The bolted cover of an outdoor transformer tank sits on a rubber gasket and painted faces, so it needs a sure electrical path to the tank's frame. One M12 cover bolt is set aside for this: it passes through 10 mm of cover, a 4 mm gap and 8 mm of frame, 25 mm in from the cover's edge and 22 mm in from the frame's. Its 24 mm washers press on bare steel above and below. An earth fault can send 1 kA through the path for 2 s. Production is 500 a year.

The path must go round the joint, from under the bolt's head to under its nut. A U of copper does that with one bolt and no extra hole.

The legs stand 22 mm apart, the thickness of the clamped stack. Each runs 15 mm past the bolt's centre, so the 12 mm radius of the washer bears fully on copper. The U's back passes 6 mm outside the cover's edge.

The strap is 30 mm wide and 2 mm thick. Beside the 14 mm holes, 16 × 2 = 32 mm² remain; 1 kA for 2 s warms that by about 11 K. Copper of 2 mm also bends easily, here to an inside radius of 3 mm. The blank is laser-cut with both holes, bent twice and tinned, as it touches steel outdoors.

The model, in OpenSCAD:

```openscad
// Bond strap. Earths the cover: it reaches round the gasket's joint, from under a bolt's head to under its nut.
// The bolt's axis is Z, the cover's top is at z = 0, and +X points out past the cover's edge.

$fn = 96;

FIN_Z = 264;
FIN_H = 1042;
NECK_Z = FIN_Z + FIN_H;
NECK_H = 80;
FRAME_Z = NECK_Z + NECK_H;
FRAME_T = 8;
STOP_T = 4;
COVER_T = 10;
UNDER_Z = FRAME_Z + FRAME_T + STOP_T;
TOP_Z = UNDER_Z + COVER_T;
COVER_HOLE = 14;
BOND_W = 30;
BOND_T = 2;
BOND_R = 3;
BOND_TAIL = 15;
BOND_REACH = 32;

eps = 0.01;

upper = BOND_T / 2;
lower = FRAME_Z - TOP_Z - BOND_T / 2;

// The area inside one skin of the strip, with that radius at its two bends.
module bend_outline(radius, tail) {
    centre_r = BOND_R + BOND_T / 2;
    low = lower + centre_r;
    high = upper - centre_r;
    hull() {
        for (z = [low, high])
            translate([BOND_REACH - centre_r, z])
                circle(r = radius);
        translate([-tail, low - radius])
            square([1, high - low + 2 * radius]);
    }
}

// The edge view of the strip, bent with that inside radius.
module bent_section(thickness, radius) {
    difference() {
        bend_outline(radius + thickness, BOND_TAIL);
        bend_outline(radius, BOND_TAIL + eps);
    }
}

module strap() {
    difference() {
        rotate([90, 0, 0])
            linear_extrude(height = BOND_W, center = true)
                bent_section(BOND_T, BOND_R);
        translate([0, 0, lower - BOND_T])
            cylinder(r = COVER_HOLE / 2, h = upper - lower + 2 * BOND_T);
    }
}

strap();
```
